Six upright posts on a classroom rig each have an open T-slot facing the trainees, and it needs a cover that keeps out dirt and looks finished. The slot is 8.2 mm wide at its mouth, behind lips 2.1 mm thick; inside it widens to 16.5 mm and is 9 mm deep from the face. It runs the full 440 mm of the post. The posts stand on a bench top, which closes the slot's lower end. The cover carries no load, but it stands upright for years and must not creep down under its own weight. It goes in from the front by hand, without tools or glue, and comes out again when a nut has to be added. The rig is used indoors. We need 240 a year.

PVC springs enough to snap in and needs no finish. The piece has one section along its whole length, so it is sawn to 440 mm from extruded strip.

The cap is 9.6 mm wide and 0.9 mm thick, so it laps the slot by 0.7 mm on each side and hides the edge. Two legs, 0.9 mm thick, reach through the mouth. Their barbs stand 0.35 mm wider than the mouth on each side and catch behind the lips. The tips taper inward, so thumb pressure starts them.

A plain snap fit would hold the strip in but leave it loose, with only the bench top under its end to keep it from sliding down. So each leg widens toward its barb until it is 0.1 mm wider than the mouth. It stays sprung against the lip, and that friction carries the strip's 9 g or so.

The part in build123d (millimetres):

```python
"""Post strip."""

from collections import namedtuple
from functools import cache
from build123d import *

Slot = namedtuple("Slot", "mouth lip wide wall deep")
SLOT_6 = Slot(6.2, 1.6, 11, 3.5, 6.1)  # T-slot 6, for hammer nuts of profile 20
SLOT_8 = Slot(8.2, 2.1, 16.5, 5, 9)  # T-slot 8, for hammer nuts of profile 30
GRID = 20
STRIP_T, STRIP_LAP, STRIP_BARB = 0.9, 0.7, 0.35
STRIP_GRIP = 0.1  # each leg springs so far against its lip, so that a standing strip can't slide down
POST_L = 440
FRONT_Y, REAR_Y, RUNWAY_L = -185, 325, 780
CROSS_L = REAR_Y - FRONT_Y - GRID
RUNG_L = 80
PANEL_L = 750
UPRIGHT_L = 485
PANEL_RAIL_L = PANEL_L - 4 * GRID
UPRIGHT_BARE = 3 * GRID  # left open at the foot of the control panel's uprights, which have a strip of their own; not on the posts
STRIPS = {"front_runway_strip": (SLOT_6, RUNWAY_L), "rear_runway_strip": (SLOT_6, RUNWAY_L - 2 * (GRID + 1)), "cross_strip": (SLOT_6, CROSS_L),
          "upright_strip": (SLOT_6, UPRIGHT_L - UPRIGHT_BARE),
          "panel_strip": (SLOT_6, PANEL_RAIL_L), "rung_strip": (SLOT_6, RUNG_L), "post_strip": (SLOT_8, POST_L)}


def sorted_round(outline):
    """The outline, counter-clockwise."""
    area = sum(a[0] * b[1] - b[0] * a[1] for a, b in zip(outline, outline[1:] + outline[:1]))
    return outline if area > 0 else outline[::-1]


def strip_outline(slot):
    """A cap with two barbed legs that snap under the slot's lips."""
    leg, catch = slot.mouth / 2 - 0.05, -slot.lip - 0.05
    side = [(slot.mouth / 2 + STRIP_LAP - 0.4, STRIP_T), (slot.mouth / 2 + STRIP_LAP, STRIP_T - 0.4), (slot.mouth / 2 + STRIP_LAP, 0), (leg, 0),
            (slot.mouth / 2 + STRIP_GRIP, catch), (slot.mouth / 2 + STRIP_BARB, catch),
            (leg - 0.3, catch - 1.2), (leg - STRIP_T, catch - 1.2), (leg - STRIP_T, 0)]
    return sorted_round(side + [(-x, y) for x, y in reversed(side)])


def strip(name):
    slot, length = STRIPS[name]
    with BuildPart() as part:
        with BuildSketch():
            Polygon(*strip_outline(slot), align=None)
        extrude(amount=length)
    return part.part


@cache
def make_post_strip():
    return strip("post_strip")


result = make_post_strip()
```
